Two of these, 300 mm apart, form the frame that carries a laser scanner over a mine robot; 24 a year. Places are (y, z), y aft and z above the floor, in mm.

The front leg starts on a plug at (-531, 411) that leans 20 degrees aft. The plug's shoulder is 34.9 mm across, and its spigot 28.7 mm by 20 long. The rear leg stands upright on a flat foot at (463, 412).

The top is level, with its axis at z = 803. Aluminium cross tubes of 25.4 mm, coped to suit, are welded to it at y = -190, -85 and 360, and one to the front leg at (-472, 575).

The scanner hangs from the first two cross tubes, with its weight at y = -328. Off a 50 mm ledge it pulls down with 1,100 N on the pair. Cables will be tied along the legs. It gets wet and knocked about.

Front leg, top rail and rear leg can be one bent tube, which saves two mitred welds at the corners where the frame is knocked most. The tube is 34.9 mm with a 3 mm wall, so its 28.9 mm bore slides over the plug's spigot and its outside meets the shoulder.

There are two bends in one plane, 70 degrees at the front and 90 at the rear, both at 88 mm radius. That is 2.5 times the diameter, so I use 6061 in the softer T4 temper, which bends more readily than T6.

Strength allows it. Half the load, 550 N at y = -328, acts through the first two cross tubes. With the rail taken as a beam on its two legs, that bends it with about 101 N m at y = -190, or 46 MPa. T4 yields at 110 MPa or more, and at about 95 beside the weld there.

A bender needs only a standard die, which suits so few pieces.

The part in build123d (millimetres):

```python
"""Hoop, drawn flat in the XY plane: its X is the brief's y, and its Y the brief's z."""

from math import radians, tan
from build123d import *

CHEEK_T = 6.35
RIM_T = 7.94
NOSE_Y = -592
BROW_Z = 362
LEDGE_Z = 398
GLACIS_ANGLE = 20
DECK_Z = LEDGE_Z + RIM_T
HOOP_D = 34.925
HOOP_WALL = 3
HOOP_BEND = 88
TOP_RAIL_Z, REAR_LEG_Y, LEG_LEAN = 803, 463, 20
FOOT_STATION = 58  # up the hull's sloping front plate (20 degrees), from its lower edge to the middle of the front foot
GLACIS = Pos(0, NOSE_Y, BROW_Z) * Rot(GLACIS_ANGLE, 0, 0) * Pos(0, FOOT_STATION, 0)
LEG_START = tuple((GLACIS * Pos(0, 0, CHEEK_T)).position)[1:]
PLUG_L = 25
PLUG = Pos(0, *LEG_START) * Rot(-LEG_LEAN, 0, 0) * Pos(0, 0, PLUG_L)
HOOP_CORNERS = [tuple(PLUG.position)[1:], (LEG_START[0] + (TOP_RAIL_Z - LEG_START[1]) * tan(radians(LEG_LEAN)), TOP_RAIL_Z),
                (REAR_LEG_Y, TOP_RAIL_Z), (REAR_LEG_Y, DECK_Z + CHEEK_T)]

with BuildPart() as hoop:
    with BuildLine() as path:
        FilletPolyline(*HOOP_CORNERS[::-1], radius=HOOP_BEND)
    with BuildSketch(Plane(HOOP_CORNERS[-1], z_dir=(0, 1, 0))):
        Circle(HOOP_D / 2)
        Circle(HOOP_D / 2 - HOOP_WALL, mode=Mode.SUBTRACT)
    sweep(path=path.line)

result = hoop.part
```
